A rover's battery pack must sit without rattling in a cradle that is open to the front. The pack is 136 mm long, 37 mm deep and 37 mm high, with its long edges rounded to 9.25 mm, and weighs 400 g.

Taking the pack's middle as datum, it needs cushioning at 50 mm to each side, both on top and in front. On top, the cradle's roof strips stand 2 mm above the pack; they run from 40 to 68 mm out and over its full depth. In front, a clamp bar 18 mm high closes to 2 mm from the pack at mid-height. The pack slides in and out past the top cushions at every change. The load is the pack's own 4 N, in any direction, plus jolts. One shape for all four places, please; eight a year.

One shape has to suit a narrow bar and a roof strip. The bar is 18 mm high and the flat of the pack's front is 37 - 18.5 = 18.5 mm, so one side of the pad is 18 mm. The other is 33 mm, which fits within the pack's depth under the roof and lies lengthwise along the bar.

The gap over the pack's flats is 2 mm. I use foam 3 mm thick, so it is squeezed by a third. That keeps pressure on the pack when prints and packs vary by a few tenths, and still lets the pack slide by hand.

The pads are laser-cut from sheet and bonded to the cradle and the clamp, not to the pack, so a new battery needs no new pads. The corners are rounded to 3 mm, which gives the sliding pack no sharp corner to lift.

CAD program (CadQuery, mm):

```python
"""Battery pad, lying flat and not yet squeezed. The origin is the middle of its lower face, not the pack's middle."""

import cadquery as cq

CELL_D = 18.5
PAD_WIDTH = 18
PAD_THICK = 2
PAD_SQUEEZE = 1


def flat_piece(size, thickness, corner):
    return cq.Workplane("XY").rect(*size).extrude(thickness).edges("|Z").fillet(corner)


result = flat_piece((PAD_WIDTH, 2 * CELL_D - 4), PAD_THICK + PAD_SQUEEZE, 3)
```
